- Job: back and sides of a hollow column that carries a cutting head in front, a cabinet behind and a console on its right.
- Datum: the back of the column's front plate, at mid-width, on the foot plate; y to the rear, z up.
- Front plate: 580 wide, 2,172 high. Foot plate below. Both are welded on.
- Cross ribs inside: 568 wide and 488 deep, rear corners rounded 15.
- Cabinet bars are welded to the rear face at y 493; they carry 1 kN. A 70 mm cable port is needed there at x 0, z 1,107, and an M5 earth screw at x 60, z 52.
- Right side: a 250 mm square pad at y 343, z 1,342 brings in 1.7 kN m from the console's boom. A terminal box takes two M5 screws at y 198, z 94 and 410.
- Indoors, sparks in front.
- 12 a year.

Back and sides can be one sheet. Two bends along the height make a U 580 wide and 493 deep, and only two long seams, at the front plate, are left to weld. Three separate plates would need two more seams of 2.2 m, each pulling the column out of true.

It is S235, 5 mm thick, cut by laser and bent with an inside radius of 6, which the ribs' 15 mm corners clear. The closed column is far stiffer than its loads ask, so the wall is chosen for what is fixed to it. 5 mm gives an M5 thread six turns, so earth screw and terminal box need no nuts inside a column that can't be reached once closed. It also takes the welds of pad and bars.

The cable port, earth hole and box holes are cut in the flat, before bending. The ribs then space the sides while the front plate goes on.

The model, in OpenSCAD:

```openscad
// Column shell.

$fn = 96;
eps = 0.01;

BEAM_TOP = 550;
PLATE_T = 5;
GUIDE_35_BLOCK = [70, 112, 55];
RAIL_LENGTHS = [4000, 3360];
STRIP = [(RAIL_LENGTHS[0] + RAIL_LENGTHS[1]) / 4, 60, 15];
RAIL_Z = BEAM_TOP + STRIP[2];
CARRIAGE_T = 24;
CARRIAGE_Z = RAIL_Z + GUIDE_35_BLOCK[2];
COLUMN_W = 580;
FACE_Y = 745;
FACE_T = 12;
COLUMN_BACK = 1250;
COLUMN_TOP = 2840;
FOOT_Z = CARRIAGE_Z + CARRIAGE_T;
COLUMN_Z = FOOT_Z + CARRIAGE_T;
SIDE_BOX = [300, 300, 130];
SIDE_BOX_AT = [955, 920];
CABLE_PORT = [0, 1775];
PORT_D = 70;
COLUMN_EARTH = [60, 720];

w = COLUMN_W / 2;
d = COLUMN_BACK - FACE_Y - FACE_T;

// A rectangle from y0 back to d, with its two back corners rounded.
module round_backed(w, d, r, y0 = 0) {
    hull() {
        translate([-w, y0]) square([2 * w, 1]);
        for (s = [-1, 1])
            translate([s * (w - r), d - r]) circle(r);
    }
}

// The section of a bent sheet, open to the front; r is the inside radius.
module folded(w, d, t, r) {
    difference() {
        round_backed(w, d, r + t);
        round_backed(w - t, d - t, r, -1);
    }
}

// Holes into a face: to a depth, or right through.
module holes(d, points = [[0, 0]], depth = 0) {
    z0 = depth > 0 ? -depth - eps : -3000;
    z1 = depth > 0 ? eps : 3000;
    for (p = points)
        translate([p[0], p[1], z0]) cylinder(d = d, h = z1 - z0);
}

// Where the two ears of a housing are screwed down.
function box_screws(size) = [for (s = [-1, 1]) [0, s * (size[1] / 2 + 8)]];

function shifted(points, by) = [for (p = points) p + by];

difference() {
    linear_extrude(COLUMN_TOP - COLUMN_Z)
        folded(w, d, PLATE_T, 6);

    translate([0, 0, -COLUMN_Z]) rotate([90, 0, 0]) {
        holes(PORT_D, [CABLE_PORT]);
        holes(5, [COLUMN_EARTH]);
    }

    translate([w, -FACE_Y - FACE_T, -COLUMN_Z]) rotate([90, 0, 90])
        holes(5, shifted(box_screws(SIDE_BOX), SIDE_BOX_AT), PLATE_T);
}
```
